A gearbox stands upright on a robot's carriage and turns a pinion in a rack; this part joins gearbox to carriage and lets the fitter set the tooth play. Measure from the gearbox axis, with x toward the rack. The gearbox has a 45 mm pilot 8 mm long and four M5 threads on a 60 mm circle, and its face must stand 12 mm above the carriage. The carriage offers M6 threads at x = ±49, y = ±26 mm; their screws have washers 12 mm across and 1.6 mm thick. A 10 mm stud rises at y = −47 mm. The pinion pushes with 1,520 N along y and 553 N along x, 30 mm from the axis toward the rack and 51 mm below the gearbox's face. The mesh needs ±1.5 mm of travel; quantity 300 a year.

The gearbox's height fixes the thickness at 12 mm. Pilot bore and faces need to be true to each other, so the plate is milled from 6061-T6 and anodised.

Four slots for the M6 screws run along x, 3 mm between end centres, which gives the ±1.5 mm toward the rack. Once set, friction holds the plate: four M6 screws at about 9 kN each and a friction of 0.15 resist 5.4 kN, against a pinion force of √(1,520² + 553²) = 1,620 N. That force also twists the plate, with 1,520 N x 30 mm = 46 N m. The screw that gets most of both must hold about 610 N, and its friction gives 1,350 N. The washers must not be left out: a bare 10 mm head has only 25 mm² of metal beside the slot and would press on it with about 370 MPa, above the plate's yield of 275 MPa; a washer has 59 mm² and presses with about 150 MPa.

The outline is 120 x 80 mm. Its edge at y = −40 mm clears the stud by 2 mm, and the length leaves metal round the slots. The gearbox screws come from below with heads sunk 5.5 mm, so the underside stays flat. A 0.5 mm lead-in guides the pilot into its 45 mm bore.

CAD program (build123d, mm):

```python
"""Drive plate. Carries the traverse gearbox; its slots set the mesh."""

import math
from collections import namedtuple
from build123d import *

UP, FRONT, FAR = Vector(0, 0, 1), Vector(1, 0, 0), Vector(0, 1, 0)  # FRONT: toward the rack; FAR: along the rack
DOWN = -UP
ZERO, BOTH = Vector(0, 0, 0), (-1, 1)
CLEAR = {3: 3.4, 4: 4.5, 5: 5.5, 6: 6.6, 8: 9, 10: 11, 12: 13.5, 16: 17.5, 20: 22}
SINK = {4: 8, 5: 10, 6: 11, 8: 15}
LEAD_IN = 0.5
BEAM_H = 130
BEAM_AT = Vector(0, 0, 2820)
BEAM_TOP = BEAM_AT.Z + BEAM_H
SEAT_STOCK = 2.5  # milled off the seats on the beam that carry the carriage's rails
SEAT_T = 10 - SEAT_STOCK
SEAT_TOP = BEAM_TOP + SEAT_T
Guide = namedtuple("Guide", "wide high waist screw hole head sink total gap block long steel bx by deep")
GUIDE25 = Guide(23, 22, 16.6, 6, 7, 11, 9, 40, 5.5, 48, 84, 58, 35, 35, 8)
GUIDE25_LONG = GUIDE25._replace(long=104.6, steel=78.6, bx=50)
MOTOR = 80
GEARBOX_PILOT = 45
GEARBOX_CIRCLE = 60
CARRIAGE_T = 20
KICK_Y = 4055
CARRIAGE_AT = Vector(0, KICK_Y, SEAT_TOP + GUIDE25_LONG.total)
CARRIAGE_TOP = CARRIAGE_AT.Z + CARRIAGE_T
DRIVE_PLATE_L, DRIVE_PLATE_T, MESH_PLAY = 120, 12, 3
TRAVERSE_DRIVE = Vector(-20, 3885, CARRIAGE_TOP + DRIVE_PLATE_T)


def frame(point, normal=UP, x=None):
    """A place whose z runs along normal."""
    return Location(Plane(point, x_dir=x or (FAR if abs(normal.X) > 0.9 else FRONT), z_dir=normal))


def spots(place, points):
    return [(place * Pos(*p)).position for p in points]


def corners(middle, u, v):
    return [middle + u * i + v * j for i in BOTH for j in BOTH]


def circle_of_four(d, z=0):
    return corners(Vector(0, 0, z), FRONT * (d / math.sqrt(8)), FAR * (d / math.sqrt(8)))


def boss(points, way, d, length, mode=Mode.ADD):
    """Cylinders that run from the points along way."""
    with Locations(*[frame(p, way) for p in points]):
        Cylinder(d / 2, length, align=(Align.CENTER, Align.CENTER, Align.MIN), mode=mode)


def bore(points, way, d, depth, lead_in=0):
    boss(points, way, d, depth, Mode.SUBTRACT)
    if lead_in:
        with Locations(*[frame(p, way) for p in points]):
            Cone(d / 2 + lead_in, d / 2, lead_in, align=(Align.CENTER, Align.CENTER, Align.MIN), mode=Mode.SUBTRACT)


def rounded(plane, w, h, radius, middle=(0, 0)):
    with BuildSketch(plane) as flat:
        with Locations(middle):
            RectangleRounded(w, h, radius)
    return flat.sketch


Screws = namedtuple("Screws", "points way m length grip kind", defaults=["ISO4762"])


def through(screws, origin, thick, start=0):
    """Clearance holes, counterbored where the heads lie below the face."""
    points = [p - origin + screws.way * start for p in screws.points]
    bore(points, screws.way, CLEAR[screws.m], thick)
    if start + thick > screws.grip + 0.1:
        bore([p + screws.way * thick for p in points], -screws.way, SINK[screws.m], start + thick - screws.grip)


TRAVERSE_GEARBOX = frame(TRAVERSE_DRIVE, UP, FRONT)
DRIVE_PLATE_SCREWS = Screws(corners(TRAVERSE_DRIVE - (0, 0, DRIVE_PLATE_T), FRONT * 49, FAR * 26), UP, 6, 25, DRIVE_PLATE_T + 1.6)
TRAVERSE_GEARBOX_SCREWS = Screws(spots(TRAVERSE_GEARBOX, circle_of_four(GEARBOX_CIRCLE)), DOWN, 5, 16, 6.5)

with BuildPart() as plate:
    extrude(rounded(Plane.XY, DRIVE_PLATE_L, MOTOR, 6), -DRIVE_PLATE_T)
    bore([ZERO], DOWN, GEARBOX_PILOT, DRIVE_PLATE_T, LEAD_IN)
    through(TRAVERSE_GEARBOX_SCREWS, TRAVERSE_DRIVE, DRIVE_PLATE_T)
    with BuildSketch():
        with Locations(*[(p.X - TRAVERSE_DRIVE.X, p.Y - TRAVERSE_DRIVE.Y) for p in DRIVE_PLATE_SCREWS.points]):
            SlotCenterToCenter(MESH_PLAY, CLEAR[6])
    extrude(amount=-DRIVE_PLATE_T, mode=Mode.SUBTRACT)

result = plate.part
```
